A hand-turned cap tightens the shaft seal of a laboratory stirrer plug. Heights are from the end face of the plug's neck, upward positive.

- Neck: GL 25 thread, 25 × 3.5, full from -1.8 down to -11. At least two turns must engage.
- Pressure ring inside: 22 mm across, with a flat top face 12.9 to 19 mm across. The cap pushes on that face at 8.3 as set, from 9.3 at first touch down to 7.2 at the stop.
- Collar below: 41 mm across, top at -15.5. The cap must never land on it, and must be narrower so that the collar can be held.
- A turning 10 mm shaft passes through the middle.
- Nothing above +15.
- Gloved hand, up to 1 N·m; thrust up to 400 N.
- Up to 180 °C in service, steam at 121 °C, solvent splashes.
- 3,000 a year here; our other GL 25 fittings will use the same cap.

Other fittings share this cap, so an injection mould with an unscrewing core pays. Heat and solvents point to PPS with 40 % glass, which stays stiff at 180 °C where polypropylene softens.

The roof is 2.2 mm thick. With 400 N acting about 4.5 mm inside the wall, its bending stress is near 30 MPa, well within the material. The 12 mm hole leaves 1 mm around the shaft.

The cap is 23.5 mm high. At the stop its mouth stays 1.4 mm above the collar, and at first touch 2.3 turns of full thread still engage. A plain mouth, 2 mm deep, guides it onto the neck.

Twenty flutes, 0.7 mm deep, give a glove its grip and leave about 2 mm of wall. They run out through the top and follow the 1° draft, so the cavity pulls straight off. They end on a ramp above the 34 mm rim. The rim is the thickest section, about 4 mm, so the gate feeds it there.

The part in CadQuery (millimetres):

```python
"""Cap, mouth down. Z = 0 is its mouth, 13 mm below the neck's end face as set."""

from math import radians, tan
import cadquery as cq

THREAD_D = 25
ROOT_R = 0.5
CAP_H = 23.5
DRAFT = 1
RIM_D, RIM_H, RIM_DRAFT, RIM_R = 34, 3.8, 3, 0.3
LEDGE_W, LEDGE_ANGLE, RUN_OUT_ANGLE = 1.1, 5, 50  # top of the rim, and the ramp on which the flutes end
GRIP_D, TOP_R = 31, 1.2
FLUTES, FLUTE_R, FLUTE_DEPTH = 20, 4, 0.7
HOLE_D, HOLE_LEAD, ROOF = 12, 0.7, 2.2
SKIRT_D, SKIRT_L = 25.8, 2  # plain mouth before the thread starts
CEILING = CAP_H - ROOF


def slope(degrees):
    return tan(radians(degrees))


def corner(point):
    """Selects the sketch's vertex at this (radius, height) point."""
    return cq.selectors.NearestToPointSelector((*point, 0))


def turned(section):
    """The (radius, height) section revolved about Z."""
    return cq.Workplane("XZ").placeSketch(section).revolve(360, (0, 0, 0), (0, 1, 0))


grip, rim, hole, thread, skirt = (d / 2 for d in (GRIP_D, RIM_D, HOLE_D, THREAD_D, SKIRT_D))
top = (grip - (CAP_H - RIM_H) * slope(DRAFT), CAP_H)
shoulder = (rim - RIM_H * slope(RIM_DRAFT), RIM_H)
ledge = (shoulder[0] - LEDGE_W, RIM_H + LEDGE_W * slope(LEDGE_ANGLE))

grip_section = (
    cq.Sketch()
    .polygon([(0, RIM_H), (grip, RIM_H), top, (0, CAP_H), (0, RIM_H)])
    .vertices(corner(top))
    .fillet(TOP_R)
)
flute = cq.Workplane("XY").cylinder(2 * CAP_H, FLUTE_R).rotate((0, 0, 0), (0, 1, 0), -DRAFT).val()
flutes = (
    cq.Workplane("XY", origin=(0, 0, RIM_H))
    .polarArray(grip + FLUTE_R - FLUTE_DEPTH, 0, 360, FLUTES)
    .eachpoint(lambda loc: flute.moved(loc), True)
)
rim_section = (
    cq.Sketch()
    .polygon([(0, 0), (rim, 0), shoulder, ledge, (0, ledge[1] + ledge[0] * slope(RUN_OUT_ANGLE)), (0, 0)])
    .vertices(corner(shoulder) + corner(ledge))
    .fillet(RIM_R)
)
inside = (
    cq.Sketch()
    .polygon([(0, 0), (skirt + SKIRT_L * slope(DRAFT), 0), (skirt, SKIRT_L - (skirt - thread)), (thread, SKIRT_L),
              (thread, CEILING), (hole, CEILING), (hole, CAP_H - HOLE_LEAD), (hole + HOLE_LEAD, CAP_H), (0, CAP_H),
              (0, 0)])
    .vertices(corner((thread, CEILING)))
    .fillet(ROOT_R)
)

result = turned(grip_section).cut(flutes).union(turned(rim_section)).cut(turned(inside))
```
